A steel plate 120 mm wide and 10 mm thick carries a slide on a robot, and its tail sags too much. From the slide's rear end block at 0, the plate ends at −18 mm and first rests on a support at 382 mm; a second support is centred at 650 mm. The block pushes the tail up or down with about 420 N. Design the stiffener for each long edge, 4,000 a year in all. A carriage 116 mm wide runs along the middle, starting 12 mm above the plate, and a wider pulley passes 85 mm above it.

Alone, the plate would bend 420 × 382³ / (3 × 206,000 × 10,000) = 3.8 mm at the end block. Height cures that more cheaply than thickness. Two upright strips, 6 × 36 mm, raise the section from 10,000 to about 110,000 mm⁴, eleven times as stiff.

They stand outside the plate's edges, so the carriage runs between them with 2 mm on each side, and their tops stay far below the pulley. Each strip is 680 mm long and reaches from near the tail's end to over the second support, so the bending moment is passed to two bars.

Bending is greatest at the first support, so the full height runs from about 190 to 540 mm. Both ends taper to 16 mm, where little is left to carry. S235 welds to the plate, and the laser cuts the tapered outline in one pass.

CAD program (CadQuery, mm):

```python
"""Bed rail.

x runs along the slide, with the rear end block at -240; y is up from the plate's underside.
"""

import cadquery as cq

BAR_T = 10
SLIDE_ENDS = (-240, 720)
RAIL_T = 6
RAIL_H = 36
RAIL_END = 430

BED_BACK = SLIDE_ENDS[0] - 18

back = BED_BACK + 8

result = (
    cq.Workplane("XY")
    .polyline([
        (back, 0),
        (RAIL_END, 0),
        (RAIL_END, BAR_T + 6),
        (RAIL_END - 130, RAIL_H),
        (back + 200, RAIL_H),
        (back, BAR_T + 6),
    ])
    .close()
    .extrude(RAIL_T)
    .edges("|Z and (not >Y)")
    .fillet(3)
    .edges("|Z and >Y")
    .fillet(40)
)
```
